This part carries a machine's electrics, about 3 kg. It is wired on the bench, then slid in from the rear through an opening spanning x −218 to 154, and from 8 below this part's top face to 224 above it. Places are x/y from the cabinet's centre line and front.

At the front it goes under the heads of two studs with 4 mm necks, −172/142 and 135/86. At the rear it is screwed down, M4, at −172/514 and 135/514. It also rests at −110/340 and 40/340.

Power supply: M3 from below, x 9.5 and 86.5, y 90.5 and 195.5. M4 from above, with no nuts to hold: stepper drive −196/190 and −84/190; rail x −189, −39 and 111 at y 362; ducts x −150 and 90 at y 275 and 449. The 1 kg servo drive stands upright at the left, facing right: M4 at y 485, 20 and 176 above the top face.

Leave x −140 to −10 open ahead of y 145 for a hand. It must bond to earth. 150 a year.

A tray that is wired outside and pushed home blind has to find its own front fixings. I give it two forks, open to the front: 14.5 wide at the mouth and narrowing to 4.5 at the stud necks. Only the two rear screws are then left to drive, and both are within reach of the opening.

It is 2 mm galvanised sheet, laser-cut and bent once. The zinc is already on the sheet, so there is no painting, and its bare surface conducts for the earth bond. The tray is 362 wide, which leaves 6 mm, less 2 for the nuts on the tab and 1 for the screw ends that stand out of them, and 4 mm at the sides of the opening.

The servo drive stands on a tab folded up from the left edge, 110 deep and 188 high, so it needs no separate bracket. Clinch nuts in 5.4 holes take the M4 screws of drives, rail and ducts. The front edge is stepped back to y 150 between x −145 and −8 for the hand.

The part in CadQuery (millimetres):

```python
"""Mounting plate."""

import cadquery as cq

CLEAR = {3: 3.4, 4: 4.5, 5: 5.5, 6: 6.6, 8: 9}  # ISO 273
CLINCH = {4: (5.4, 7.9), 5: (6.4, 8.7)}  # hole, body
SHEET = 2
BEND_R = 3
CHASSIS_X = (-212, 150)
CHASSIS_REAR = 523
CHASSIS_Z = 37
CHASSIS_FRONT = [(CHASSIS_X[0] + 8, 130), (-145, 130), (-145, 150), (-8, 150), (-8, 74), (CHASSIS_X[1], 74)]
CHASSIS_STUDS, CHASSIS_SCREWS, CHASSIS_FORK_L = [(-172, 142), (135, 86)], [(-172, 514), (135, 514)], 12
SERVO_DRIVE_AT, DRIVE_TAB_W, DRIVE_TAB_OVER = (485, 137), 110, 90  # the drive's y, and its height above the ground, from which CHASSIS_Z counts too
SUPPLY_AT, STEP_DRIVE_AT, STEP_DRIVE_HOLES = (48, 143), (-140, 190), 112
RAIL_X = -39
RAIL_Y = 362
RAIL_SCREWS = (-150, 0, 150)
DUCTS_Y = (275, 449)
DUCT_X = -30
DUCT_SCREWS = (-120, 120)
SERVO_DRIVE_HOLES = 156
SUPPLY_HOLES = [(x, y) for x in (-52.5, 52.5) for y in (-38.5, 38.5)]


def bore(d, places):
    return cq.Workplane("XY").pushPoints(places).circle(d / 2).extrude(-SHEET)


SUPPLY_SCREWS = [(SUPPLY_AT[0] - y, SUPPLY_AT[1] + x) for x, y in SUPPLY_HOLES]
STEP_DRIVE_SCREWS = [(STEP_DRIVE_AT[0] + s * STEP_DRIVE_HOLES / 2, STEP_DRIVE_AT[1]) for s in (-1, 1)]
DUCT_HOLES = [(DUCT_X + x, y) for x in DUCT_SCREWS for y in DUCTS_Y]
CHASSIS_NUTS = [*STEP_DRIVE_SCREWS, *[(RAIL_X + x, RAIL_Y) for x in RAIL_SCREWS], *DUCT_HOLES]

(left, right), y, z, half = CHASSIS_X, SERVO_DRIVE_AT[0], SERVO_DRIVE_AT[1] - CHASSIS_Z - SHEET, CLEAR[4] / 2
mouth = [(half, 0), (half, -CHASSIS_FORK_L / 2), (half + 5, -CHASSIS_FORK_L)]

# all corners are rounded but the rear one at the tab
base = (
    cq.Workplane("XY")
    .polyline([*CHASSIS_FRONT, (right, CHASSIS_REAR), (left + 8, CHASSIS_REAR)])
    .close()
    .extrude(-SHEET)
    .edges("|Z")
    .edges("not (<X and >Y)")
    .fillet(4)
)

tab = (
    cq.Workplane("XZ", origin=(0, CHASSIS_REAR, 0))
    .moveTo(left + 10, -SHEET)
    .lineTo(left + SHEET + BEND_R, -SHEET)
    .tangentArcPoint((left, BEND_R), relative=False)
    .lineTo(left, z + DRIVE_TAB_OVER)
    .lineTo(left + SHEET, z + DRIVE_TAB_OVER)
    .lineTo(left + SHEET, BEND_R)
    .tangentArcPoint((left + SHEET + BEND_R, 0), relative=False)
    .lineTo(left + 10, 0)
    .close()
    .extrude(DRIVE_TAB_W)
)

plate = base.union(tab)

for stud in CHASSIS_STUDS:
    fork = (
        cq.Workplane("XY", origin=(*stud, 0))
        .polyline(mouth + [(-a, b) for a, b in mouth[::-1]])
        .close()
        .extrude(-SHEET)
    )
    plate = plate.cut(fork)

drive_holes = (
    cq.Workplane("YZ", origin=(left, 0, 0))
    .pushPoints([(y, z + up * SERVO_DRIVE_HOLES / 2) for up in (-1, 1)])
    .circle(CLINCH[4][0] / 2)
    .extrude(SHEET)
)

result = (
    plate.cut(bore(CLEAR[4], CHASSIS_SCREWS + CHASSIS_STUDS))
    .cut(bore(CLEAR[3], SUPPLY_SCREWS))
    .cut(bore(CLINCH[4][0], CHASSIS_NUTS))
    .cut(drive_holes)
)
```
